A robotic mower's outer shell is its bumper. Four of these posts carry it on the chassis, let it give way in a collision and bring it back to the middle.

Heights are from the chassis seat, z 0:
- An M5 × 12 screw, with a 1.2 mm washer under its head, comes up through the 3 mm seat and must clamp metal to it. A flanged brass insert is available: 7 × 8 mm, flange 11 × 1.
- The shell's underside lies at z 50, with a socket 16 mm across above it.
- A screwed plate with a slot 14.4 wide comes in from the side under the shell. Its upper face lies at z 46.5.
- The shell moves 7 mm backward and 6 mm forward, and should need only some 10 N per post.
- Someone may lift the mower by one edge of its shell: up to 42 N of pull on a post.
- Outdoors, sun and frost. 40,000 a year.

The post must bend easily, yet never let go. EPDM stands sun and frost, and is pressed round the brass insert, whose flange lies in the foot's face so that the screw clamps metal and not rubber. But the flange lies below the rubber and the barrel's seat is smooth, so without a bond nothing would keep the rubber from pulling off the insert in a lift. The insert is therefore coated with a rubber-to-metal bonding agent before moulding, all but its thread and the face that is clamped; 42 N on the barrel's 154 mm² is then 0.27 MPa, and a sound bond holds several times that.

The foot is 20 mm across and tapers to a 13 mm waist, which is 31 mm long up to the collar. With a modulus of 3 MPa, bending and shear together give about 1.2 N/mm, so 7 mm takes some 8 N; this is to be tested. In a lift the waist sees 42 N on 133 mm², or 0.32 MPa.

The collar is 22 mm across and 4 mm thick. The plate leaves it 3.5 mm, so it is squeezed by 0.5 and cannot slip through the slot. A 16 mm plug, 8 high with a tapered tip, finds the shell's socket and keeps the post in place sideways. Above the insert a short pocket leaves room for the screw's tip. A pocket 5.2 mm across would clear the screw, but the mould's pin could not be drawn out through the M5 thread, whose bore is 4.13 mm. So the pocket is 4 mm across, formed by the end of the pin that holds the insert; the screw's tip stops at z 7.8, still inside the insert. Below that end the pin has an M5 thread and is screwed out after moulding, or rubber would run into the insert's thread from its open top.

The part in FreeCAD (millimetres):

```python
"""Shell post. Its foot is screwed to the chassis; its plug stands in the shell's socket, and the slotted plate clamps its collar. The rubber is bonded to its insert."""

import FreeCAD as App
import Part
from FreeCAD import Vector

post_height = 50
post_waist, post_collar, post_plug = 13, (22, 4), (16, 8)  # diameters and heights
post_insert, insert_flange, post_pocket = (5, 7, 8), (11, 1), 9  # thread, outside and length; the flange that the screw clamps to the chassis; depth for the screw's tip, 4 across so that the mould's pin comes out through the thread

waist, collar, plug = post_waist / 2, post_collar[0] / 2, post_plug[0] / 2
neck, top = post_height - post_collar[1], post_height + post_plug[1]
barrel, flange, length = post_insert[1] / 2, insert_flange[0] / 2, post_insert[2]
profile = [(0, post_pocket), (2, post_pocket), (2, length), (barrel, length), (barrel, insert_flange[1]), (flange, insert_flange[1]), (flange, 0), (10, 0), (10, 9), (waist, 15), (waist, neck - 0.6), (waist + 0.6, neck),
           (collar, neck), (collar, post_height), (plug, post_height), (plug, top - 2), (plug - 1, top), (0, top)]
outline = Part.makePolygon([Vector(x, 0, z) for x, z in profile + profile[:1]])
post = Part.Face(outline).revolve(Vector(0, 0, 0), Vector(0, 0, 1), 360)

result = post
Part.show(result)
```
